Each of the three planet gears in the output stage of a sprocket's hub gear turns on one of these pins, held at both ends in a fixed cage. Distances are in mm from the planet side of the cage's inner cheek, outward positive.
- Inner cheek: −12 to 0, bore 20.
- Outer cheek: 24.2 to 32, bore 16.
- A drawn-cup needle bearing HK2020, bore 20, runs directly on the pin from 2 to 22, with a 1 mm bronze washer at each side of the planet.
- The pin goes in from the inner side. A spindle's face then covers part of the hole at −12.
- A rotating carrier passes 1.5 beyond the outer cheek, so nothing may protrude.
- Load: 10.9 kN across the pin when the motor's brake grips fully, always on one side for a given direction of torque; planet speed up to 256 rpm.
- Oil bath. Required: 600 a year.

The needles use the pin as their inner race, so its surface must be hard while its core stays tough. That points to 16MnCr5, turned from bar, case-hardened and ground on race and pressed end.

The body is 19.99 mm across and slides through the inner cheek. The thin end is 16.03 mm, pressed into the 16 mm bore by 0.03 mm. This step lets the pin enter from one side without pressing its race through a tight hole. The shoulder stops 0.5 mm short of the outer cheek, so the radius at its root touches nothing.

At 10.9 kN over the 20 mm bearing, with supports 34 mm apart, the moment is about 65 N·m. On a 20 mm section that is 83 MPa.

The pin is 43.5 mm long. Its inner end is flush with the cheek, where the spindle shuts it in, and its outer end stays 0.5 mm below the surface.

CAD program (build123d, mm):

```python
"""Output pin. Its thin end is pressed into the cage's outer cheek; the spindle's end shuts it in."""

from build123d import *

SPINDLE_END = 112
SUN = 18
FIRST = dict(module=1, planet=39, face=13, ring_tip=47.15, ring_l=26, needle=(14, 20, 12), needles=19, washer=26)  # on HK1412
OUTPUT = dict(module=1.5, planet=27, face=22, ring_tip=52.7, ring_l=38, needle=(20, 26, 20), needles=26, washer=32)  # on HK2020
for stage in (FIRST, OUTPUT):
    stage.update(ring=SUN + 2 * stage["planet"], orbit=stage["module"] * (SUN + stage["planet"]) / 2, seat=stage["needle"][1] - 0.02)  # the seat is N6
THRUST_T = 1
END_PLAY = 0.2
PIN_PRESS = 0.03
CAGE_BASE = 12
CAGE_END = 156
CAGE_WINDOW = (54, OUTPUT["face"] + 2 * THRUST_T + END_PLAY)
CAGE_PIN_END = 16
STAGE_2 = SPINDLE_END + CAGE_BASE


def outline(corners, plane=Plane.XY):
    """A face through (x, y) corners. A third number rounds the corner, or chamfers it if negative."""
    with BuildSketch(plane) as face:
        Polygon(*[c[:2] for c in corners], align=None)
        for size in sorted({c[2] for c in corners if len(c) > 2}):
            spots = [face.vertices().sort_by_distance((*c[:2], 0))[0] for c in corners if c[2:] == (size,)]
            if size > 0:
                fillet(spots, size)
            else:
                chamfer(spots, -size)
    return face.sketch


def turned(profile):
    """The half section of a turned piece, from (radius, z) corners."""
    return outline(profile, Plane.XZ)


OUTPUT_PIN_R, OUTPUT_PIN_STEP, OUTPUT_PIN_END = OUTPUT["needle"][0] / 2 - 0.005, CAGE_WINDOW[1] - 0.5, CAGE_END - STAGE_2 - 0.5
OUTPUT_PIN_PROFILE = [(0, -CAGE_BASE), (OUTPUT_PIN_R, -CAGE_BASE, -0.5), (OUTPUT_PIN_R, OUTPUT_PIN_STEP, -0.3), ((CAGE_PIN_END + PIN_PRESS) / 2, OUTPUT_PIN_STEP, 0.5),
                      ((CAGE_PIN_END + PIN_PRESS) / 2, OUTPUT_PIN_END, -0.6), (0, OUTPUT_PIN_END)]

with BuildPart() as pin:
    revolve(turned(OUTPUT_PIN_PROFILE), Axis.Z)

result = pin.part
```
